The type marking of a micro servo goes on one long side of its case.
- The face is flat, 11 mm high between two seams and 22.8 mm long at its shorter edge, with upright corners rounded by 0.7 mm at both ends.
- Neither seam may be covered, since the case must open for service.
- The case is 12.5 mm wide and has to drop into a 12.7 mm panel opening with the marking on.
- The surface is ABS and gets warm, up to about 80 °C under lasting load. Fingers and the panel's edge rub the marking.
- 300,000 a year, applied by hand as the last step.

Only 0.2 mm is free between case and opening, so the marking has to be thin. Self-adhesive PET film of 0.1 mm brings the width to 12.6 mm and stands the warmth and the rubbing.

I make it 20.8 × 10 mm. That leaves 1 mm to share between the two seams, 0.5 mm each way, enough for placing by hand. For the ends it is too long: the flat between the rounded corners is 22.8 − 2 × 0.7 = 21.4 mm, so a film placed more than 0.3 mm off the middle runs onto a rounding, where it would lift. Before the die is made, the length must come down to 20.4 mm, which gives 0.5 mm at each end too. Its own corners have a 1 mm radius, because a sharp corner is the first to peel when the panel's edge rubs it. A steel-rule die cuts the outline.

CAD program (CadQuery, mm):

```python
"""Label. A self-adhesive film, without its print."""

import cadquery as cq

LABEL_LONG = 20.8
LABEL_HIGH = 10
LABEL_CORNER = 1
LABEL_THICK = 0.1

result = (
    cq.Workplane("XY")
    .rect(LABEL_LONG, LABEL_HIGH)
    .extrude(LABEL_THICK)
    .edges("|Z")
    .fillet(LABEL_CORNER)
)
```
